This is the wax filter that sits in a hearing aid's sound outlet: a 1.55 mm bore, clear for 1.5 mm, in a face 2.4 mm across. It may stand 0.3 mm proud.

A hand tool enters the filter's outer end in two ways; depths are from that end. To fit it, a pin 0.88 mm across and 1.15 mm long goes in, with a sprung bead on one side that rises 0.11 mm, starting 0.25 mm deep. To remove it, a barb closes to 0.88 mm, then springs out to 1.15 mm; its square back lies 0.33 mm deep and its tip 0.8 mm. Both push with a 2.3 mm face.

Sound needs 0.3 mm² open, yet no 0.3 mm ball may pass. Once used, the filter must not slip into a 1.3 mm slot. Expect earwax, sweat and skin warmth. Quantity: 12,000,000 a year.

I make it a cup 1.5 mm long in PP, which stands up to wax and sweat and flows into thin walls. It is micro-moulded along its axis.

The 1.5 mm body slides into the outlet and is too wide for the slot. Three crush ribs on a 1.61 mm circle do the gripping. A flange, 2.0 mm across and 0.2 mm thick, seats on the face and takes the push.

Inside, a 1.1 mm bore leaves 0.2 mm of wall. A lip with a 0.9 mm opening ends 0.25 mm deep, so the bead and the barb both catch behind it. The lip is six teeth, each in line with a window in the end barrier. Steel through the windows forms their square backs, and no undercut is stripped.

The barrier starts 1.25 mm deep, clear of both pins. Its six windows and 0.24 mm central eye open 0.39 mm². Bare PP can still let liquid wick through, so a repellent film must follow moulding.

The model, in CadQuery:

```python
"""Filter. A thin cup along z: a flange and a lip at its mouth, and a perforated wax barrier across its far end."""

import math

import cadquery as cq

BUSH_D, BUSH_PLAY, BUSH_GRIP = 1.55, 0.05, 0.06
FILTER_L, FLANGE_D, FLANGE_T, FILTER_CHAMFER = 1.5, 2, 0.2, 0.1
BORE_D, LIP_D, LIP_L, MOUTH_CHAMFER = 1.1, 0.9, 0.25, 0.05
BODY_RIBS, BODY_RIB_R, BODY_RIB_L = 3, 0.08, 0.5  # crush ribs grip the bush
SPOKES, WEB, EYE_D, BARRIER_T = 6, 0.2, 0.24, 0.25  # the barrier: spokes, and a hub with an eye in it
FILTER_D, HUB_R, CUP_L = BUSH_D - BUSH_PLAY, EYE_D / 2 + WEB, FILTER_L - BARRIER_T


def turned(*outline):
    """A round solid about z, from the (radius, z) corners of its outline."""
    points = [(0, outline[0][1]), *outline, (0, outline[-1][1])]
    return cq.Workplane("XZ").polyline(points).close().revolve(360, (0, 0, 0), (0, 1, 0))


def windows():
    """The outer openings of the barrier, between its hub, its spokes and the bore."""
    return (
        cq.Sketch()
        .circle(BORE_D / 2)
        .regularPolygon(HUB_R / math.cos(math.pi / SPOKES), SPOKES, angle=-90, mode="s")
        .parray(BORE_D / 2, 0, 360, SPOKES)
        .rect(BORE_D, WEB, mode="s")
        .reset()
    )


r = FILTER_D / 2
cup = turned((FLANGE_D / 2 - FILTER_CHAMFER, 0), (FLANGE_D / 2, FILTER_CHAMFER), (FLANGE_D / 2, FLANGE_T), (r, FLANGE_T),
             (r, FILTER_L - FILTER_CHAMFER), (r - FILTER_CHAMFER, FILTER_L))
cup = cup.cut(cq.Workplane("XY").circle(BORE_D / 2).extrude(CUP_L))

# the lip has a tooth in line with each window, through which steel forms its square back
cup = cup.union(cq.Workplane("XY").placeSketch(windows()).extrude(LIP_L))
cup = cup.cut(turned((LIP_D / 2 + MOUTH_CHAMFER, 0), (LIP_D / 2, MOUTH_CHAMFER), (LIP_D / 2, LIP_L)))

openings = windows().circle(EYE_D / 2)
cup = cup.cut(cq.Workplane("XY", origin=(0, 0, CUP_L)).placeSketch(openings).extrude(BARRIER_T))

rib = turned((BODY_RIB_R, 0), (BODY_RIB_R, BODY_RIB_L - 2 * BODY_RIB_R), (BODY_RIB_R / 4, BODY_RIB_L)).val()
ribs = (
    cq.Workplane("XY", origin=(0, 0, FLANGE_T))
    .polarArray((BUSH_D + BUSH_GRIP) / 2 - BODY_RIB_R, 0, 360, BODY_RIBS)
    .eachpoint(lambda loc: rib.moved(loc), True)
)

result = cup.union(ribs)
```
